When its screws are out, a 5 kg service panel in an air shower's wall must stay up by itself until someone swings its bottom edge out and lowers it by 14 mm. Two of these parts, upright at x ±330 on the panel's back, do that job. From the panel's centre and back face, a rail above has its lower edge at z +137 and its rear face 16 mm back, and a rail below has its top at z −137, with a ledge reaching from 14.8 to 34.8 mm back; a 1.5 mm safety rope is also tied to each part at z −120, 21.8 mm back. The shower needs four, 800 a year.

The part has to stand on the lower rail and catch behind the upper one, so I make it a folded angle with a nose. It is 271 mm long, which leaves 1.5 mm to each rail. Once the screws are out the panel drops by that much and stands.

The nose rises 11.5 mm beyond the upper end, and 10 mm of it is behind the rail. After the small drop 8.5 mm still holds. Lowering the panel by 14 mm frees it. The nose starts 18.5 mm back, 2.5 mm clear of the rail, so the panel can tilt without jamming. Its tip is rounded to 2 mm to find its way in.

A 16 mm foot is spot welded to the panel. The other leg reaches 28.8 mm back, deep enough to stand on the ledge, with a Ø4 hole for the rope.

Each carries only 25 N, so 1.2 mm DC01 is ample: laser cut, one bend, powder coat.

The part in CadQuery (millimetres):

```python
"""Panel keeper. With the screws out, its lower end stands on the rail below and its nose catches behind the rail above.

Drawn lying down: y points up the panel from the height of its centre, z runs back from its back face, and x = 0 is the place at x +330 or -330.
"""

import cadquery as cq

T = 1.2
CORNER_R = 2  # of the nose's tip
REBATE_U = 16
REBATE_W = 28
SERVICE_Z = (1680, 2010)
PANEL_GAP = 1.5
KEEPER_U = 30
KEEPER_FOOT = 16
KEEPER_NOSE = 10
KEEPER_PLAY = 2.5
LANYARD_HOLE = 4
LANYARD_U = 23
LANYARD_Z = 1725


def middle(span):
    return (span[0] + span[1]) / 2


def folded_angle(length, foot, leg):
    """An angle along y, with its foot toward +x and its leg toward +z."""
    return (
        cq.Workplane("XZ")
        .moveTo(0, leg)
        .lineTo(0, 2 * T)
        .tangentArcPoint((2 * T, 0), relative=False)
        .lineTo(foot, 0)
        .lineTo(foot, T)
        .lineTo(2 * T, T)
        .tangentArcPoint((T, 2 * T), relative=False)
        .lineTo(T, leg)
        .close()
        .extrude(length / 2, both=True)
    )


half, deep = (SERVICE_Z[1] - SERVICE_Z[0]) / 2 - REBATE_W - PANEL_GAP, KEEPER_U - T
blank = folded_angle(2 * half, KEEPER_FOOT, deep)

nose_height = KEEPER_U - REBATE_U - T - KEEPER_PLAY
nose = (
    cq.Workplane("YZ")
    .moveTo(half, deep - nose_height)
    .rect(KEEPER_NOSE + PANEL_GAP, nose_height, centered=False)
    .extrude(T)
    .edges("|X and >Y")
    .fillet(CORNER_R)
)

lanyard_hole = (
    cq.Workplane("YZ")
    .moveTo(LANYARD_Z - middle(SERVICE_Z), LANYARD_U - T)
    .circle(LANYARD_HOLE / 2)
    .extrude(T, both=True)
)

keeper = blank.union(nose).cut(lanyard_hole)

result = keeper
```
